- Six of these carry a 3,000 kg work module on a robot's deck and take its M16 screws.
- Datum: the top face of the body's rail, a 50 mm square steel tube with 5 mm walls. A 25 mm hole runs down through both walls.
- The deck sheet is fitted later. Its top is 3 mm above the rail, with a 50 mm hole round each pad.
- Screw heads and the aerial leads that lie on the deck stand up to about 4.5 mm high, and the module must not touch them.
- A mast 360 mm high and two satellite aerials 92 mm high stand on the deck's centre line, between the two rows of pads. More aerials and the cable glands stand at its front end, beyond the pads. The leads rise to them in bows up to about 36 mm high, which begin just behind the front pads. The module's own shape must leave all of these free.
- Load for each pad: 4.9 kN down; on a 25° slope, 2.1 kN sideways.
- Modules are changed often, outdoors, in rain and frost.
- Yearly need: 600.

The module needs a seat above the deck's screw heads and leads, and a thread deep enough for frequent use. Both fit in one piece turned from S355 bar, which can be welded to the rail.

The 24.8 mm shank drops into the 25 mm hole and reaches the underside of the tube, so both walls steady it against side load. A 40 mm head sits on the upper wall. It is 11 mm high and so stands 8 mm above the deck, clear of screws and leads, with 5 mm all round to the deck's hole.

The M16 thread is 30 mm deep, nearly two diameters. It is blind, so water can't run through into the body. But it opens upward: left open with no module on, the 36 mm deep hole would fill with rain and freeze, and a screw could then stop on the ice and feel tight before it clamps. Each pad therefore gets an M16 x 20 hexagon screw with a sealing washer, greased, which goes in as soon as the module is off and stays until the next one comes. Its head stands about 12 mm above the pad, so it must come out before a module is set down. The head's face gives about 990 mm², or 5 MPa under 4.9 kN; the size of the head comes from the seat on the rail, not from pressure.

The part in build123d (millimetres):

```python
"""Payload pad."""

from collections import namedtuple
from build123d import *

UP = (0, 0, 1)
DOWN = (0, 0, -1)
ON_BASE = (Align.CENTER, Align.CENTER, Align.MIN)
PITCH = {3: 0.5, 4: 0.7, 5: 0.8, 6: 1, 8: 1.25, 10: 1.5, 12: 1.75, 14: 2, 16: 2}  # ISO 261, coarse
EDGE = 0.5  # lead-in chamfer on turned edges
Holes = namedtuple("Holes", "kind d spots way depth blind pitch", defaults=[None])


def tapped(d, spots, depth, way=UP, blind=False, pitch=None):
    return Holes("tap", d, spots, way, depth, blind, pitch or PITCH[d])


DECK_T = 3
RAIL_SIZE = 50
PAD_D = 25
PAD_HEAD = 40
PAD_PROUD = 8
PAD = [(PAD_D - 0.2, -RAIL_SIZE, 0), (PAD_HEAD, 0, DECK_T + PAD_PROUD)]
PAD_THREAD = tapped(16, [(0, 0, DECK_T + PAD_PROUD)], 30, DOWN, blind=True)  # a greased M16 x 20 screw with a sealing washer keeps rain out while no module is on


def profile(outside, inside=(), edge=EDGE):
    """Half the section of a turned piece as (radius, z) corners, up the outside and down the bore, with its outer edges chamfered."""
    corners = [(d / 2, z) for d, *ends in outside for z in ends]
    corners += [(d / 2, z) for d, *ends in inside for z in ends][::-1] or [(0, outside[-1][2]), (0, outside[0][1])]
    points = []
    for before, here, after in zip([corners[-1], *corners], corners, [*corners[1:], corners[0]]):
        come, go = Vector(here) - Vector(before), Vector(after) - Vector(here)
        size = min(edge, 0.6 * come.length, 0.6 * go.length)
        if edge and here[0] and come.cross(go).Z > 0:
            points += [tuple(Vector(here) + step.normalized() * size)[:2] for step in (-come, go)]
        else:
            points.append(here)
    return points


def half_section(outside, inside=(), edge=EDGE):
    with BuildSketch(Plane.XZ) as sketch:
        Polygon(*profile(outside, inside, edge), align=None)
    return sketch.sketch


def pilot(holes):
    """Diameter and depth of the drill that goes before a tap or reamer."""
    if holes.kind == "tap":
        return round(holes.d - holes.pitch, 1), holes.depth + 3 * holes.pitch
    return holes.d - 0.2, holes.depth + 2


def drill(patterns):
    """Cuts hole patterns into the part that is being built."""
    for holes in patterns:
        with Locations(*[Plane(spot, z_dir=holes.way).location for spot in holes.spots]):
            Cylinder(holes.d / 2, holes.depth, align=ON_BASE, mode=Mode.SUBTRACT)
            if holes.blind:
                d, depth = pilot(holes)
                Cylinder(d / 2, depth, align=ON_BASE, mode=Mode.SUBTRACT)


with BuildPart() as pad:
    revolve(half_section(PAD), Axis.Z)
    drill([PAD_THREAD])

result = pad.part
```
